- A closing plug for a gas port carries a loose nut. When the plug is taken off, the nut must not slip off its back and get lost: this part prevents that.
- Datum: the plug's axis.
- Plug: a neck of 8.9 mm diameter with a groove, 0.9 mm wide and 8.1 mm across its bottom.
- Nut: its rear hole is 9.1 mm, and it must turn freely on the neck.
- The part goes on last, over the open end of the neck.
- Load: the nut's weight and a tug by hand. It does not touch the gas.
- Clean room, so no flaking coating. 1,200 a year.

Only 0.1 mm a side separates neck and nut, so a ring that stands slightly out of the groove is enough to hold the nut. An open ring of round wire, bent round a pin, does this.

The wire is 0.8 mm, which leaves 0.1 mm of play in the 0.9 groove. Bent to 8.1 mm inside, it rests on the groove's bottom and measures 9.7 outside. That overlaps the centred nut's hole by 0.3 mm a side, while the nut can still turn.

The ring spans 335°. The 25° gap lets it spring open from 8.1 to 8.9 mm to pass over the neck, yet leaves almost the full circle to catch the nut. Opened that far, the wire works at 1,400 MPa or more; spring-hard 301 is chosen for that, and how fully it closes again must be tested. It needs no plating, only passivating, so nothing can flake.

CAD program (OpenSCAD, mm):

```openscad
// Snap ring.

$fn = 96;

neck = 8.9;
ring_wire = 0.8;
ring_arc = 335;

module wire() {
    rotate_extrude(angle = ring_arc)
        translate([neck / 2, 0])
            circle(d = ring_wire);
}

wire();
```
